- Covers the open top of a housing that holds a fan motor and balance weights. It comes off to reach them, and to reach lifting threads in the rim.
- Datum: centre of the rim's flat top face, z up.
- Rim outline: 380 mm along y. Along x it is 394 mm at the middle and 384 mm at the ends. Corners have 90 mm radius.
- Four M6 threads in the rim at x ±90, y ±179.
- Cables lie 9 mm below the rim.
- The housing turns about an axis along x, 764 mm below the rim. Nothing may reach beyond 840 mm from that axis.
- That axis and a vertical one both turn at up to 300 deg/s.
- Indoor air, 10 to 35 °C. People handle the lid.
- 12 a year.

This is a removable cover with little load, so a flat plate is enough. I laser-cut it from 6 mm 5052 aluminium to the rim's own outline, so no ledge stands out.

It weighs about 2.3 kg. With both axes at 300 deg/s its acceleration is about 42 m/s², which pulls with some 97 N, or 24 N on each M6 screw.

The 6 mm also takes countersunk heads, so nothing stands above the plate. Its corner then sweeps 793 mm, well inside the 840 mm allowed. A domed or folded lid would gain nothing, since the cables already clear the rim by 9 mm.

The top and lower outer edges both have a 0.5 mm chamfer, because hands meet them and the plate is too large to tumble. With only the top edge chamfered, fingers would close round a sharp laser-cut edge when the lid comes off. Paint finishes the lid.

CAD program (CadQuery, mm):

```python
"""Fan housing lid. The origin lies on the axis that the housing turns about, 764 mm below the rim's top face; z is up."""

import math
import cadquery as cq

CLEARANCE = 6.6  # M6
SUNK_HEAD = 2.24  # ISO 10642, head over thread
DRAFT = 1.5
EDGE_BREAK = 0.5  # on cut edges that a hand meets, where the piece is too large to tumble

TOWER_X = 197
TOWER_Y = 190
TOWER_R = 90
TOWER_Z = 764
TOWER_WALL = 22
LID_T = 6
LID_BOLT_M = 6

end_x = TOWER_X - TOWER_Y * math.tan(math.radians(DRAFT))
corners = [
    (end_x, -TOWER_Y),
    (TOWER_X, 0),
    (end_x, TOWER_Y),
    (-end_x, TOWER_Y),
    (-TOWER_X, 0),
    (-end_x, -TOWER_Y),
]
sink = round(SUNK_HEAD * LID_BOLT_M, 1) + 0.1

lid = (
    cq.Workplane("XY", origin=(0, 0, TOWER_Z))
    .polyline(corners)
    .close()
    .extrude(LID_T)
    .edges("|Z and (<Y or >Y)")
    .fillet(TOWER_R)
    .faces("<Z or >Z")
    .edges()
    .chamfer(EDGE_BREAK)  # fingers close round the lower edge when the lid comes off
    .faces(">Z")
    .workplane(origin=(0, 0, TOWER_Z + LID_T))
    .rarray(2 * 90, 2 * TOWER_Y - TOWER_WALL, 2, 2)
    .cskHole(CLEARANCE, sink, 90)
)

result = lid
```
